A robot vacuum's left wheel hangs on a sprung arm in a chassis well. This cover closes the well, holds the arm's pivot down and limits its swing.

From the robot's centre on the floor (x to the left, y forward, z up, mm):
- Well: x 95.8–130.7, y −42 to 57.4, its outer front corner cut by a 140.6 radius about the robot's centre; rim at z 38. Screw bosses at (119, 64.7), (138, 3), (106, −49.3).
- Pivot along x at y 42, z 38: journal Ø27.8 at x 93–96, motor's sleeve Ø29.6 at x 96–115, trunnion Ø7 at x 130.5–133.
- Tyre: Ø66, x 98–114, centre y −7.6, z 33. Arm: x 115–128.4, top over the axle z 50.2.
- The arm's lug, x 125–128.4, rises past the cover. At full drop its rear face crosses z 55.4 at y 32.
- Spring: 7.2 N forward at x 126.7, y −30, z 68.
- Lift switch: 5.6 × 12.5 × 5.5, front at (126.7, 28.6), underside z 55.4, screw 15.5 behind, through an ear whose underside is at z 58.9.
- A sensor lead passes (114, 54.6).
- Ceiling: z 74.
- Worst wheel load: 24 N.
- 150,000 yearly.

Several jobs meet over one wheel, and a single moulding can do them all. I use PC-ABS for toughness, with walls of about 1.9 mm.

A flat roof at z 55.4 covers arm and motor. Only the tyre needs more, so a round hump rises to 69.8 there, 1.9 mm clear of the tread and 4 mm under the ceiling. The side walls carry half-round saddles with 0.13 mm of radial play, which close the pivot's bearings when three screws pull the hood down.

A rib under the roof ends at z 50.3 and stops the arm on the way up: 24 N on 18 mm² is 1.3 MPa. The rear end of the lug's slot, at y 32, stops it at full drop.

The spring hooks round a 2 mm web on a braced post. At the roof, 7.2 N × 12.6 mm on a section 2.4 by 15 mm gives 1 MPa.

Two rails and a screw boss seat the lift switch, and two pegs fork the lead.

The part in CadQuery (millimetres):

```python
"""Left wheel hood. Here x runs to the robot's right, so the part lies at negative x; it is drawn as the right hood, then mirrored."""

from math import acos, cos, degrees, radians, sin, tan
import cadquery as cq


def toward(at, length, angle):
    return at[0] + length * cos(radians(angle)), at[1] + length * sin(radians(angle))


SIDES = (1, -1)
WALL = 2.4
LIGHT = 2
DRAFT = 0.6
CLEAR = 3.2
SMALL_PILOT = 1.75
SMALL_BOSS = 4.6
TOP_Z = 79
NOSE_R = 143
PIVOT_Y, PIVOT_Z, ARM_X, DROP = 42, 38, 115, 24
WHEEL_STAGES = [(0.5, 12, 46), (0.6, 12, 46), (0.6, 12, 48)]  # module, pinion, wheel
ARM_LENGTH = sum(m * (a + b) / 2 for m, a, b in WHEEL_STAGES)
ARM_NOSE_R = 17.2
ARM_SEAM = 10
ARM_W = 13.4
JOURNAL_R = 13.9
TRUNNION_R = 3.5
LUG_LEAN = 10
LUG_HALF = 3.5
SPRING_Z = 68
SPRING_REAR_Y = -28
HOOK_WEB = 2  # what each of the spring's hooks reaches round
WELL = (95.8, 130.7, -42, 57.4)
HOOD_ROOF_Z, HOOD_HUMP_Z, HOOD_SCREWS = 53.4, 69.8, [(119, 64.7), (138, 3), (106, -49.3)]
LIFT_BODY = (5.6, 12.5, 5.5)
LIFT_EAR = 15.5
LIFT_EAR_Z = (3.5, 4.9)
LIFT_REACH = 3.8
LIFT_PRESS = 1.4
LEAD_FORK = (114, 54.6)  # keeps the cliff lead clear of the spring
TYRE_R = 33
ARM_SLOPE = 90 - degrees(acos((PIVOT_Z - TYRE_R) / ARM_LENGTH))
ARM_SWING = 90 - degrees(acos((PIVOT_Z - TYRE_R + DROP) / ARM_LENGTH)) - ARM_SLOPE
AXLE_Y = PIVOT_Y - ARM_LENGTH * cos(radians(ARM_SLOPE))
SPRING_X = ARM_X + (ARM_SEAM + ARM_W) / 2


def dropped_lug(z, ball=0.0):
    """Where the rear face of the arm's lug, or the centre of a ball on it, lies with the wheel right down."""
    lean = radians(ARM_SWING - LUG_LEAN)
    return PIVOT_Y - (z - PIVOT_Z) * tan(lean) - (LUG_HALF + ball) / cos(lean)


HOOD_TOP_Z = HOOD_ROOF_Z + LIGHT
PLUNGER_Z = HOOD_TOP_Z + LIFT_BODY[2] / 2
LIFT_AT = (SPRING_X, dropped_lug(PLUNGER_Z, 1) + 1 + LIFT_PRESS - LIFT_REACH)  # the middle of the switch's front face


def oblong(x0, x1, y0, y1, z0, z1, taper=DRAFT):
    """A block that starts at z0 and leans in on its way to z1."""
    return (
        cq.Workplane("XY", origin=((x0 + x1) / 2, (y0 + y1) / 2, z0))
        .rect(x1 - x0, y1 - y0)
        .extrude(z1 - z0, taper=taper)
    )


def along_x(points, x0, x1):
    """An outline of (y, z), extruded along +x."""
    return cq.Workplane("YZ", origin=(x0, 0, 0)).polyline(points).close().extrude(x1 - x0)


def rod(r, y, z, x0, x1):
    """A cylinder along x."""
    return cq.Workplane("YZ", origin=(x0, 0, 0)).center(y, z).circle(r).extrude(x1 - x0)


def band(plane, low, high):
    """A long bar between two walls that lean in from the foot of the hood up."""
    lean = (TOP_Z - PIVOT_Z) * tan(radians(DRAFT))
    return (
        cq.Workplane(plane)
        .polyline([(low, PIVOT_Z), (high, PIVOT_Z), (high - lean, TOP_Z), (low + lean, TOP_Z)])
        .close()
        .extrude(150, both=True)
    )


def bosses(places, d, root, tip):
    """Drafted round posts, d across at their tips."""
    foot_r = d / 2 + (tip - root) * tan(radians(DRAFT))
    return cq.Workplane("XY", origin=(0, 0, root)).pushPoints(places).circle(foot_r).extrude(tip - root, taper=DRAFT)


def pilot(at, d, mouth, floor):
    """A tapered hole with a lead-in, d across at half its depth; the one here goes right through the roof."""
    lean = (mouth - floor) / 2 * tan(radians(DRAFT))
    return (
        cq.Workplane("XZ", origin=(at[0], at[1], 0))
        .polyline([(0, mouth), (d / 2 + lean + 0.3, mouth), (d / 2 + lean, mouth - 0.4), (d / 2 - lean, floor), (0, floor)])
        .close()
        .revolve(360, (0, 0, 0), (0, 1, 0))
    )


def well_block(out=0.0):
    """The plan of the well, drafted from the foot of the hood up."""
    height = TOP_Z - PIVOT_Z
    nose = cq.Workplane("XY", origin=(0, 0, PIVOT_Z)).circle(NOSE_R - 2.4 + out).extrude(height, taper=DRAFT)
    return (
        cq.Workplane("XY", origin=((WELL[0] + WELL[1]) / 2, (WELL[2] + WELL[3]) / 2, PIVOT_Z))
        .sketch()
        .rect(WELL[1] - WELL[0] + 2 * out, WELL[3] - WELL[2] + 2 * out)
        .vertices()
        .fillet(1 + out)
        .finalize()
        .extrude(height, taper=DRAFT)
        .intersect(nose)
    )


def hood_body():
    """A flat roof over the arm and motor, and a hump over the tyre."""
    out = LIGHT - 0.1
    hump = rod(HOOD_HUMP_Z - TYRE_R, AXLE_Y, TYRE_R, 70, 130).intersect(band("XZ", 80, ARM_X + 0.2 + out))
    flat = oblong(70, 150, -70, 70, PIVOT_Z, HOOD_TOP_Z, 0)
    return well_block(out).intersect(flat.union(hump))


def rounded_core(inset, r):
    """The room inside the hood, with all its outside edges rounded, but for those at its mouth."""
    roof, lean = HOOD_TOP_Z - inset, radians(DRAFT)

    # Under the flat roof
    nose_r = NOSE_R - 2.4
    nose = (
        cq.Workplane("XZ")
        .polyline([(0, PIVOT_Z), (nose_r, PIVOT_Z), (nose_r - (roof - PIVOT_Z) * tan(lean), roof), (0, roof)])
        .close()
        .revolve(360, (0, 0, 0), (0, 1, 0))
    )
    flat = band("XZ", WELL[0], WELL[1]).intersect(band("YZ", WELL[2], WELL[3])).intersect(nose)
    flat = flat.edges("not <Z").sort(lambda edge: edge.Length()).fillet(r)

    # The well's three round corners, 1 in radius at the mouth
    centre = (1 - r / cos(lean) - (roof - r - PIVOT_Z) * tan(lean), roof - r)
    corner = (
        cq.Workplane("XZ")
        .moveTo(0, PIVOT_Z)
        .lineTo(1, PIVOT_Z)
        .lineTo(*toward(centre, r, DRAFT))
        .threePointArc(toward(centre, r, (90 + DRAFT) / 2), (centre[0], roof))
        .lineTo(0, roof)
        .close()
        .revolve(90, (0, 0, 0), (0, 1, 0))
    )
    square = cq.Workplane("XY").box(2, 2, TOP_Z, centered=False)
    for x, y, way in (
        (WELL[0] + 1, WELL[2] + 1, 180),
        (WELL[1] - 1, WELL[2] + 1, 270),
        (WELL[0] + 1, WELL[3] - 1, 90),
    ):
        flat = flat.cut(square.rotate((0, 0, 0), (0, 0, 1), way).translate((x, y, 0)))
        flat = flat.union(corner.rotate((0, 0, 0), (0, 0, 1), way).translate((x, y, 0)))

    # Under the hump
    hump = (
        rod(HOOD_HUMP_Z - TYRE_R - inset, AXLE_Y, TYRE_R, 70, 130)
        .intersect(band("XZ", WELL[0], ARM_X + 0.2))
        .intersect(oblong(70, 150, -70, 70, roof - 5, TOP_Z, 0))
        .edges("not <Z")
        .fillet(r)
    )
    return flat.union(hump)


LUG_SLOT, HOOD_CORNER_R = (dropped_lug(HOOD_TOP_Z), PIVOT_Y + 10), 0.8


def make_wheel_hood_right():
    """Closes the wheel well and the pivot's saddles, stops the arm both ways, anchors its spring and seats the lift switch."""
    roof, post, lift_screw = HOOD_TOP_Z, HOOD_HUMP_Z, (LIFT_AT[0], LIFT_AT[1] - LIFT_EAR)

    def at_hump_foot(edge):
        at = edge.Center()
        return abs(at.z - roof) < 0.01 and 100 < at.x < 120 and -40 < at.y < 25

    hood = hood_body().edges().filter(at_hump_foot).fillet(HOOD_CORNER_R)

    # A lug from each of the hood's screws to the wall of the well
    for at, way in zip(HOOD_SCREWS, (-90, 180, 90)):
        x, y = toward(at, 3.5, way)
        hood = hood.union(cq.Workplane("XY", origin=(x, y, PIVOT_Z)).slot2D(7 + 6.6, 6.6, way).extrude(WALL))
    hood = hood.cut(rounded_core(LIGHT - 0.1, HOOD_CORNER_R))

    hood = hood.union(oblong(ARM_X + 3, ARM_X + ARM_W - 1, AXLE_Y - 1, AXLE_Y + 1, roof - 1, TYRE_R + ARM_NOSE_R + 0.1))

    brace = along_x(
        [
            (SPRING_REAR_Y + 1, roof - 1),
            (SPRING_REAR_Y + 1, post),
            (SPRING_REAR_Y - 6.5, post),
            (WELL[2] - 1, roof + 1),
            (WELL[2] - 1, roof - 1),
        ],
        ARM_X,
        WELL[1],
    )
    hood = hood.union(oblong(SPRING_X - 1.2, SPRING_X + 1.2, WELL[2] - 2, SPRING_REAR_Y, roof - 1, post).intersect(brace))
    hook_y, hook_z = SPRING_REAR_Y - HOOK_WEB, SPRING_Z - 0.4
    flare = (TOP_Z - hook_z) * tan(radians(2))
    hood = hood.cut(
        along_x(
            [(hook_y - 1.8, hook_z), (hook_y, hook_z), (hook_y + flare, TOP_Z), (hook_y - 1.8 - flare, TOP_Z)],
            SPRING_X - 3,
            SPRING_X + 3,
        )
    )

    hood = hood.union(bosses([lift_screw], SMALL_BOSS, roof - 1, roof + LIFT_EAR_Z[0]))
    hood = hood.union(
        cq.Workplane("XY", origin=(LIFT_AT[0], LIFT_AT[1], roof))
        .pushPoints([(side * (LIFT_BODY[0] / 2 + 0.7), -4) for side in SIDES])
        .rect(1.2, 8)
        .extrude(2)
    )
    hood = hood.union(bosses([toward(LEAD_FORK, side * 2.4, 90) for side in SIDES], 2.2, roof - 1, roof + 7))
    hood = hood.cut(pilot(lift_screw, SMALL_PILOT, roof + LIFT_EAR_Z[0], HOOD_ROOF_Z - 1))
    hood = hood.cut(oblong(ARM_X + ARM_SEAM - 0.5, ARM_X + ARM_W + 0.5, *LUG_SLOT, HOOD_ROOF_Z - 1, roof + 1, 0))

    # Room for the arm's journal and trunnion in the two walls of the right well
    hood = hood.cut(rod(JOURNAL_R + 0.13, PIVOT_Y, PIVOT_Z, 92, 98))
    hood = hood.cut(rod(TRUNNION_R + 0.13, PIVOT_Y, PIVOT_Z, 129, 134))

    return hood.cut(cq.Workplane("XY", origin=(0, 0, PIVOT_Z - 1)).pushPoints(HOOD_SCREWS).circle(CLEAR / 2).extrude(4))


result = make_wheel_hood_right().mirror("YZ")
```
